The upper end of a fast vacuum-pump rotor is centred by magnet rings. This part hangs from a fixed hub into the hollow rotor and holds the fixed rings and a safety bearing.

Heights in mm from its seat on a shim (34 outside, 30 bore), positive upward:
- Hub bore 30, from −0.5 to −7.5. Above the seat the hub is open to 34.4.
- A threaded ring, M36 × 1.5 with a 13 mm bore, clamps it from above. It is 6 high and must end below 11.5.
- Five magnets, 29 × 21 × 4, from −35 to −15, held from below by an M20 × 1 nut.
- Safety bearing 8 × 16 × 5, from −42.7 to −37.7.
- The rotor turns round it with a 30 mm bore below −9.5.
- A 4 mm hexagon key must pass down the middle to the rotor.
- The magnets push it upward with about 300 N.
- High vacuum; 600 a year.

Everything here must share one axis, so the carrier is a single turned piece. Stainless 304 hardly disturbs the magnets and needs no coating in vacuum.

From the top, a flange 34 mm wide and 5.1 mm thick lies on the shim. A 29.98 mm pilot centres it in the hub. Below that it narrows to 28 mm, 1 mm clear of the rotor all round, and the lower end of this length is the shoulder that takes the magnets' upward push. The magnets slide on a 20.96 mm stem.

The M20 × 1 thread has a relief at its root. Inside it, a 15.99 mm seat grips the safety bearing by 0.01 mm, which leaves a wall of about 1.4 mm under the thread. A 13 mm bore runs through for the key.

CAD program (FreeCAD, mm):

```python
"""Magnet carrier. z = 0 is its lower end, 42.7 below its seat on the shim."""

import FreeCAD as App
import Part
from FreeCAD import Vector

BODY_Z = 82
HOUSING_Z = 229
M20F = (20, 1)  # diameter, pitch
HUB_BORE = 30
HUB_LEDGE = 131
SHIM = (34, 30, 0.5)
BEARING_Z = 36
FIXED_MAGNET = (29, 21, 4)
MAGNETS = 5
MAGNET_OFFSET = 0.5
SAFETY_BEARING = (8, 16, 5)
NUT_H = 7.7
SHAFT_Z = BODY_Z + BEARING_Z  # underside of the bearing at the rotor's lower end, from which the rotor is measured
CUP_LEDGE = 207
CARRIER_NECK = 35
CARRIER_H = 47.8
CARRIER_Z = SHAFT_Z + CUP_LEDGE + MAGNET_OFFSET - NUT_H
CARRIER_FLANGE = HOUSING_Z + HUB_LEDGE + SHIM[2] - CARRIER_Z


def half_section(*corners):
    """The half section of a round piece, from (radius, z) corners."""
    points = [Vector(x, 0, z) for x, z in corners]
    return Part.Face(Part.makePolygon(points + points[:1]))


def stud(thread, length):
    """A male thread under a shoulder at z = 0, from its chamfered tip to its relief."""
    d, pitch = thread
    r, root, relief = d / 2, round(d / 2 - 0.75 * pitch, 1), 2 if pitch <= 1 else 2.5
    return [(root, -length), (r, r - root - length), (r, -relief), (root, -relief), (root, 0)]


stem, shoulder, pilot, flange = FIXED_MAGNET[1] / 2 - 0.02, NUT_H + MAGNETS * FIXED_MAGNET[2], HUB_BORE / 2 - 0.01, SHIM[0] / 2
seat_d, seat_h = SAFETY_BEARING[1] - 0.01, SAFETY_BEARING[2]
section = half_section((6.5, seat_h), (seat_d / 2, seat_h), (seat_d / 2, 0), *[(x, z + 8) for x, z in stud(M20F, 8)],
                       (stem, 8), (stem, shoulder), (14, shoulder), (14, CARRIER_NECK - 1), (pilot, CARRIER_NECK),
                       (pilot, CARRIER_FLANGE), (flange, CARRIER_FLANGE), (flange, CARRIER_H), (6.5, CARRIER_H))
carrier = section.revolve(Vector(0, 0, 0), Vector(0, 0, 1), 360)

result = carrier
Part.show(result)
```
